- Six of these hold a lift's base plate level above the floor of a welded steel tub. A belt runs in the space between.
- Floor: 4 mm steel, with a 10.2 mm hole for each post.
- Base plate: 12 mm aluminium, its underside 34 mm above the floor. It has a 9 mm hole over each post and must come off for service.
- Four of the posts stand 15 mm from a side wall, which meets the floor in an inside bend of 5 mm radius.
- Load: up to 2.5 kN downwards on one post.
- All six must have the same height, or the plate is bent when it is screwed down.
- 1,800 a year.

Equal height matters more than strength here. At 2.5 kN the threaded section, 20 mm outside and 8 mm inside, sees under 10 MPa. Plain S235 bar is enough, and it welds easily.

The wall's bend begins 10 mm from the axis, so 20 mm is the largest diameter that still stands on flat floor. I use all of it for the widest foot.

A 10 mm spigot finds the hole and sets the position without a jig. It is 3 mm long and so ends 1 mm inside the floor. An M8 thread, 16 mm deep, takes the plate's screw from above.

The post is turned and tapped from bar. The spigot's shoulder is cut in a second chucking against a stop, which gives every piece the same 34 mm.

CAD program (CadQuery, mm):

```python
"""Post."""

import cadquery as cq

LEAD_IN = 0.5
POST_H, POST_D, POST_SPIGOT, POST_THREAD = 34, 20, 10, 16

r, spigot, c = POST_D / 2, POST_SPIGOT / 2, LEAD_IN
post = (
    cq.Workplane("XZ")
    .polyline([(0, -3), (spigot - c, -3), (spigot, c - 3), (spigot, 0), (r, 0), (r, POST_H - c), (r - c, POST_H), (0, POST_H)])
    .close()
    .revolve(360, (0, 0, 0), (0, 1, 0))
    .faces(">Z")
    .workplane()
    .hole(8, POST_THREAD)
)

result = post
```
